On the outside of a crawler's side plate, a strip spring is wrapped round an M6 screw. Something has to close that joint and clamp the spring.

- The spring's eye is 8.6 mm across outside and 12 mm wide. It is clamped on its edges.
- The screw comes from inside the frame and stands 6.4 mm past the eye.
- The clamp must resist 2.5 Nm: the spring presses with up to 28 N, 88 mm from the screw.
- The fitter turns the screw's head from inside, and must be able to hold this part still with a hand tool.
- Salt damp and rust dust reach it, and the thread should stay clean.

This is a blind nut, turned from stainless 303 bar and passivated. The closed end keeps rust dust out of the thread.

It is 16 mm in diameter, so its face covers the whole 8.6 mm eye with room for an eye that isn't quite round. The M6 thread is 8 mm deep and the screw enters 6.4 mm. The screw therefore clamps the spring before it can reach the end of the thread. The drilled hole goes on to 9.75 mm for the tap, and a length of 12 mm leaves a floor of just over 2 mm. The point of a 118° drill goes 1.5 mm deeper and leaves about 0.75 mm in the middle, which carries no load and still closes the thread.

A round nut has nothing for a spanner to grip. Milled flats would need more cutting, so one 3 mm hole is drilled 3 mm into the rim at mid-length, for a hook spanner with a pin. It stops 2 mm short of the thread.

CAD program (CadQuery, mm):

```python
"""Leaf cap."""

import cadquery as cq

lead_in = 0.5
thread_pitch = {3: 0.5, 4: 0.7, 5: 0.8, 6: 1, 8: 1.25, 10: 1.5}
tap_drill = {3: 2.5, 4: 3.3, 5: 4.2, 6: 5, 8: 6.8}
leaf_cap_d, leaf_cap_l, leaf_cap_thread = 16, 12, 8
spanner_hole = 3  # diameter and depth of the hole in the rim, for a hook spanner with a pin


def drill_depth(m, depth):
    return depth + 1.5 * thread_pitch[m] + 0.25


def tapped(m, depth):
    return (
        cq.Workplane("XY")
        .circle(m / 2)
        .extrude(depth)
        .union(cq.Workplane("XY").circle(tap_drill[m] / 2).extrude(drill_depth(m, depth)))
    )


cap = (
    cq.Workplane("XY")
    .circle(leaf_cap_d / 2)
    .extrude(leaf_cap_l)
    .edges("%CIRCLE")
    .chamfer(lead_in)
    .cut(tapped(6, leaf_cap_thread))
    .cut(
        cq.Workplane("YZ", origin=(leaf_cap_d / 2, 0, leaf_cap_l / 2))
        .circle(spanner_hole / 2)
        .extrude(-spanner_hole)
    )
)

result = cap
```
